In a solar panel's hinge on a satellite, this part keeps a steel torsion spring from rubbing on an aluminium cheek while the panel opens once, dry and in vacuum. From the cheek's outer face, whose round eye is 11 mm across, the spring's first turn begins 2.5 mm out and is 8.5 mm across; a 2.96 mm pin passes through, and its 5.8 mm shoulder must bear on this part. A fixed shelf runs past 7 mm from the pin's axis, and 16 pieces are needed a year.

Only a slippery separator is wanted, with no load but the pin's light end thrust. Acetal slides dry against both metals, and a plain disc can be turned and parted off from rod.

It is 2 mm thick, so it stays 0.5 mm short of the spring's first turn and doesn't squeeze the coil. The 3.1 mm bore passes the 2.96 mm pin, yet leaves the 5.8 mm shoulder a ring of 1.35 mm to bear on.

At 13 mm across, the disc covers the 11 mm eye with 1 mm all round, so a coil that shifts sideways still meets plastic. Its edge is 6.5 mm from the axis, 0.5 mm clear of the shelf, and it can turn with the pin.

CAD program (FreeCAD, mm):

```python
"""Spring disc."""

import FreeCAD as App
import Part
from FreeCAD import Vector

PLAY = 0.1  # the bore's, over the pin's nominal diameter
PIN_D = 3
DISC_D = 13
DISC_T = 2

disc = Part.makeCylinder(DISC_D / 2, DISC_T)
bore = Part.makeCylinder((PIN_D + PLAY) / 2, DISC_T + 2, Vector(0, 0, -1))

result = disc.cut(bore)
Part.show(result)
```
